- Job: the flat seat of a removable vial tray, on top of a plastic bracket beside a chromatograph's inlets. 3,000 a year.
- Datum: tray axis; X right, Y back, in mm.
- Tray: 332 across, 35 N loaded, plus a 30 N hand on its edge. A 4.06 pin pressed into this part at (−152, 0) and the tray's own 5.9 peg, 3 long, at (125, 0) locate it. Two M4 hand screws at (140, ±101.5) hold it, in nuts set into 5.4 holes from below.
- Hanging below the tray: a tub and a drain, within X −113 to 89 and Y ±71.
- Bracket: M3 flat-head screws at (−140, ±40), (−20, 125), (110, −92), (110, 125).
- Chromatograph: M4 flat-head screws, on 6 mm steel sleeves, at (198.5, −97), (191, 31.5), (192, 144.5). The inlet room stays open, except round these screws. Its left edge runs through (221.5, −119.5), (148, −46), (148, 99) and (204, 157).
- A bar code reader needs a ledge from X −40 to 45, out to Y −155.
- Wiped with 70% ethanol.

The part is a flat plate with many holes and takes screw clamping in ten places. A plastic plate would creep under the heads, so I use 5052 aluminium, laser-cut, drilled and powder-coated with the holes masked. At 3,000 a year that needs no tool.

The countersinks set the thickness. An M4 head needs a 9 mm cone on a 5 mm hole, which is 2 mm deep; 3 mm sheet leaves 1 mm under it. The peg's 3 mm length fits as well.

The pin's hole is round and fixes the position. The peg gets a slot, 9 × 6.2 mm, along the line to the pin. It stops the tray turning, yet lets a plastic base grow and shrink over the 277 mm between them.

A 214 × 146 mm window lets tub and drain through. Towards the inlets the edge follows the open room. A 10 mm tongue runs out to the middle M4 screw, and round ears of 6 mm radius surround all three.

The model, in CadQuery:

```python
"""Deck."""

import cadquery as cq

CLEAR = 3.4
DECK_T = 3
BRACKET_R = 167
FRONT_Y = -122.5
BACK_Y = 160
END_X = 291.5
INLET_WELL = [(148, -46), (221.5, -119.5), (310, -119.5), (310, 157), (204, 157), (148, 99)]
RIB_Y = 31.5
TALL_BOSSES = [(198.5, -97), (191, RIB_Y), (192, 144.5)]
WINDOW = (-120, 94, -73, 73)  # takes the tray's bottom cover
DECK_SCREWS = [(-140, -40), (-140, 40), (-20, 125), (110, -92), (110, 125)]
PIN_AT, PEG_AT = (-152, 0), (125, 0)  # they locate the tray
KNOBS = [(140, -101.5), (140, 101.5)]


def outline(points, radius=0):
    """A polygon plate as thick as the deck, with rounded corners."""
    plate = cq.Workplane("XY").polyline(points).close().extrude(DECK_T)
    if radius:
        plate = plate.edges("|Z").fillet(radius)
    return plate


def rectangle(x0, x1, y0, y1, radius=0):
    return outline([(x0, y0), (x1, y0), (x1, y1), (x0, y1)], radius)


def bracket_plan(grow):
    return (
        cq.Workplane("XY")
        .circle(BRACKET_R + grow)
        .extrude(DECK_T)
        .union(rectangle(0, END_X + grow, -200, 200))
        .intersect(rectangle(-200, 400, FRONT_Y - grow, BACK_Y + grow))
    )


deck = (
    bracket_plan(-0.8)
    .union(rectangle(-45, 51, -160, -100, 6))  # ledge for a bar code reader
    .cut(outline(INLET_WELL))
    .cut(outline([(220, -130), (320, -130), (320, 170), (202, 170), (202, 0), (220, 0)]))
    .union(rectangle(140, TALL_BOSSES[1][0], RIB_Y - 5, RIB_Y + 5))
    .union(cq.Workplane("XY").pushPoints(TALL_BOSSES).circle(6).extrude(DECK_T))
    .cut(rectangle(*WINDOW, 10))
    .cut(cq.Workplane("XY").center(*PEG_AT).slot2D(9, 6.2).extrude(DECK_T))
)

deck = (
    deck.faces(">Z")
    .workplane(origin=(0, 0, DECK_T))
    .pushPoints(TALL_BOSSES)
    .cskHole(5, 9, 90)  # M4 flat heads
    .pushPoints(DECK_SCREWS)
    .cskHole(CLEAR, 6.8, 90)
    .pushPoints(KNOBS)
    .hole(5.4)
    .pushPoints([PIN_AT])
    .hole(4)
)

result = deck
```
